A flush door on an outdoor cabinet needs something to pull it open by. The same piece must take a utility's seal wire.

- Datum: the door's free edge and its front face. The surrounding cover is flush with the door and begins 3 mm beyond that edge.
- Position: centred 56.5 mm above the door's lower edge. A catch that may hold a padlock begins 95 mm above that edge.
- The seal wire, up to 4 mm thick, must pass beside the door and not through it.
- Fingertips must get behind the pull while the door is shut.
- Load: allow 60 N outward at its outermost edge, from someone tugging at the locked door.
- Nothing may stand more than 80 mm in front of the door.
- Rain, up to 40 °C.
- Yearly need: 1,200.

The door and the cover are flush, so the pull has to step forward before it can reach past the door's edge. It is a strip 19 mm wide and 1.5 thick, laser-cut and bent, then spot-welded to the door and powder-coated with it.

The foot lies on the door from about 2 to 19 mm inside the edge. The strip then rises and runs outward with 18.2 mm free behind it. Its tip, 20 mm beyond the edge, slopes back to 13.4 mm from the cover.

The fingertips set that height: an adult's is some 12 mm thick. A pull 10 mm lower would leave 8.2 mm behind the strip and 3.4 mm at its tip, and little more than a nail would get behind it. The height doesn't change the lever of an outward tug.

The 4.5 mm hole is 6 mm outside the door's edge, so a seal wire passes through the pull alone.

The tug decides the steel. Even at the far end of the foot, 60 N × 39 mm / 7.1 mm³ gives 330 MPa. S355 bears that, where a mild steel would stay bent. The welds lie nearer the edge, so the real stress is lower.

The part in CadQuery (millimetres):

```python
"""Door pull."""

import math
import cadquery as cq

COVER_T = 1.5
PULL_W = 19
PULL_FOOT = (2, 19)
PULL_HIGH = 19  # lets fingertips in behind the strip and its tip
PULL_KNEE = -14
PULL_TIP = (-20, 14)
PULL_HOLE = (4.5, -6)


def make_door_pull():
    """Raised tab with a hole for a seal wire; its origin is on the door's free edge."""
    m, (step, heel), (hole, at) = COVER_T / 2, PULL_FOOT, PULL_HOLE
    tip_x, tip_z = PULL_TIP
    bend = math.atan2(PULL_HIGH - tip_z, PULL_KNEE - tip_x)
    miter = m * math.tan(bend / 2)
    dx, dz = m * math.sin(bend), m * math.cos(bend)

    # the sheet's two sides at each bend
    outer = [(step - m, 0), (step + m, PULL_HIGH + m), (PULL_KNEE - miter, PULL_HIGH + m)]
    inner = [(step + m, COVER_T), (step - m, PULL_HIGH - m), (PULL_KNEE + miter, PULL_HIGH - m)]

    pull = (
        cq.Workplane("XZ")
        .polyline([
            (heel, 0),
            outer[0],
            inner[1],
            inner[2],
            (tip_x + dx, tip_z - dz),
            (tip_x - dx, tip_z + dz),
            outer[2],
            outer[1],
            inner[0],
            (heel, COVER_T),
        ])
        .close()
        .extrude(PULL_W / 2, both=True)
    )

    # the inner bend radius is one thickness
    for corners, radius in ((outer, 2 * COVER_T), (inner, COVER_T)):
        for x, z in corners:
            pull = pull.edges(cq.selectors.NearestToPointSelector((x, 0, z))).fillet(radius)

    top = cq.Workplane("XY", origin=(at, 0, PULL_HIGH + m))
    return pull.copyWorkplane(top).hole(hole)


result = make_door_pull()
```
